A 160 g battery is strapped on top of a quadcopter's flat deck. This part lies between them, so that the pack neither slides nor rests on screw heads.

Datum: deck centre, nose toward −y.

- The deck is 37.4 mm wide, narrowing to 26 within y = ±9 for the strap.
- Four V-shaped openings, 21.6 wide with a 7.5 band, have their tips at y = ±10.5 and ±22.5. Their arms sweep 6 mm away from the centre.
- A cross-shaped opening, 15 × 15, lies at the centre.
- Strap slots must stay free: one starts at y = −36, the others at y = ±41.3.
- Screw heads, 3.5 across and 1.3 high, at (±15.5, ±25).
- The openings should stay open.
- Pack and strap press it down; turns reach 3 g. Outdoor use, up to 45 °C.
- 3,000 a year.

The pack must grip and clear the heads, so I choose a soft sheet that is thicker than they are: 1.5 mm EPDM over 1.3 mm heads. It is self-adhesive, and a steel-rule die cuts the whole outline in one stroke.

The pad takes the deck's own edges and openings, so nothing overhangs the strap's waist or covers a cut-out. Each screw head has a notch 5 mm wide, open to the pad's side, which leaves 0.75 mm round the head. A hole of 3.8 mm would leave only 0.15 mm, and a 1.3 mm strip of rubber beside it. That is too little: die-cut rubber, stuck on by hand, easily strays by 0.3 mm, and the screws go in after it, so their heads could pinch the rubber. At least 2.6 mm of rubber remains round the notch's inner end.

Its front edge runs parallel to the foremost V, 0.2 mm behind it, so that opening needs no cutting in the rubber. The rear edge starts at y = 35 and sweeps back. It leaves 5 mm of rubber behind the last V at the centre line and stops short of the strap slots. That makes the pad about 74 mm long, on both sides of the strap.

The part in build123d (millimetres):

```python
"""Battery pad. Has the deck's outline and cut-outs; its front end runs parallel to the chevrons, its rear end sweeps back less."""

from build123d import *

MID_X, MID_Y = 15.5, 25  # the deck's screws
NOSE_X = 13.2
DECK_W, DECK_NECK, DECK_WAIST, DECK_NOSE, DECK_TAIL = 37.4, 34.6, 26, -75.5, 80.3
NOTCH_END, NOTCH_R = -61.5, 8
SLOT_W, SLOT_L, SLOT_X, SLOT_Y, MID_SLOT_Y = 4.6, 18, 8.5, 50.3, -45
CHEVRON_W, CHEVRON_BAND, CHEVRON_SWEEP, CHEVRON_TIPS = 21.6, 7.5, 6, (10.5, 22.5)
CROSS_W, CROSS_WAIST, WINDOW_FROM, WINDOW_TO = 15, 9, 64, 71
CORNER_R = 0.8
GRIP_T, GRIP_TAIL, GRIP_NOTCH = 1.5, 35, 5
GUARD_W = 6
GUARD_X = NOSE_X - GUARD_W / 2


def rounded(corners):
    """A face through corners (x, y, radius)."""
    with BuildSketch(mode=Mode.PRIVATE) as face:
        with BuildLine():
            Polyline([c[:2] for c in corners], close=True)
        make_face()
        for x, y, r in corners:
            if r:
                fillet(face.vertices().sort_by_distance((x, y, 0))[0], r)
    flat = face.sketch.face()
    return flat if flat.normal_at().Z > 0 else -flat


def both_sides(corners):
    """The corners of a left half, followed by their mirror images."""
    return corners + [(-x, y, r) for x, y, r in reversed(corners) if x]


MID_POSTS = [(sx * MID_X, sy * MID_Y) for sy in (-1, 1) for sx in (1, -1)]


def deck_plan():
    w, neck, waist, r = DECK_W / 2, DECK_NECK / 2, DECK_WAIST / 2, CORNER_R
    side = [(waist, 9, 2), (w, 13.5, 2), (w, 35, 10), (neck - 0.7, SLOT_Y, 70), (w + 0.3, 64.5, 4)]
    outline = rounded(both_sides([
        (GUARD_X, NOTCH_END, NOTCH_R), (GUARD_X, DECK_NOSE, 0.5), (GUARD_X + GUARD_W, DECK_NOSE, 0.5), (GUARD_X + GUARD_W, -70, 6),
        *[(x, -y, k) for x, y, k in reversed(side)], *side, (15, 72, 6), (15, DECK_TAIL, 3), (8, DECK_TAIL, 1), (4, 74.5, 6)]))
    chevrons = [rounded(both_sides([(0, s * tip, r), (CHEVRON_W / 2, s * (tip + CHEVRON_SWEEP), r), (CHEVRON_W / 2, s * (tip + CHEVRON_SWEEP + CHEVRON_BAND), r),
                                    (0, s * (tip + CHEVRON_BAND), r)])) for tip in CHEVRON_TIPS for s in (1, -1)]
    c = CROSS_W / 2
    cross = rounded(both_sides([(0, -3.5, r), (c, -c, r), (c, -2.5, r), (CROSS_WAIST / 2, 0, r), (c, 2.5, r), (c, c, r), (0, 3.5, r)]))
    inner, outer = SLOT_X - SLOT_W / 2, SLOT_X + SLOT_W / 2
    windows = [rounded([(s * inner, WINDOW_FROM - 0.5, r), (s * outer, WINDOW_FROM + 1.5, r), (s * outer, WINDOW_TO + 1, r), (s * inner, WINDOW_TO - 1, r)]) for s in (1, -1)]
    with BuildSketch(mode=Mode.PRIVATE) as plan:
        add(outline)
        add([*chevrons, cross, *windows], mode=Mode.SUBTRACT)
        with Locations((0, MID_SLOT_Y), *[(sx * SLOT_X, sy * SLOT_Y) for sx in (1, -1) for sy in (1, -1)]):
            RectangleRounded(SLOT_W, SLOT_L, 2, mode=Mode.SUBTRACT)
    return plan.sketch.face()


sweep = CHEVRON_SWEEP * 2 * DECK_W / CHEVRON_W
nose = -CHEVRON_TIPS[1] + 0.2
plan, span = deck_plan(), rounded(both_sides([(0, nose, 0), (DECK_W, nose - sweep, 0), (DECK_W, GRIP_TAIL + sweep * 0.6, 0), (0, GRIP_TAIL, 0)]))
with BuildPart() as pad:
    with BuildSketch():
        add(plan)
        add(span, mode=Mode.INTERSECT)
        with Locations(*[(2 * x, y) for x, y in MID_POSTS]):  # from the screw heads out through the pad's sides
            SlotCenterToCenter(2 * MID_X, GRIP_NOTCH, mode=Mode.SUBTRACT)
    extrude(amount=GRIP_T)

result = pad.part
```
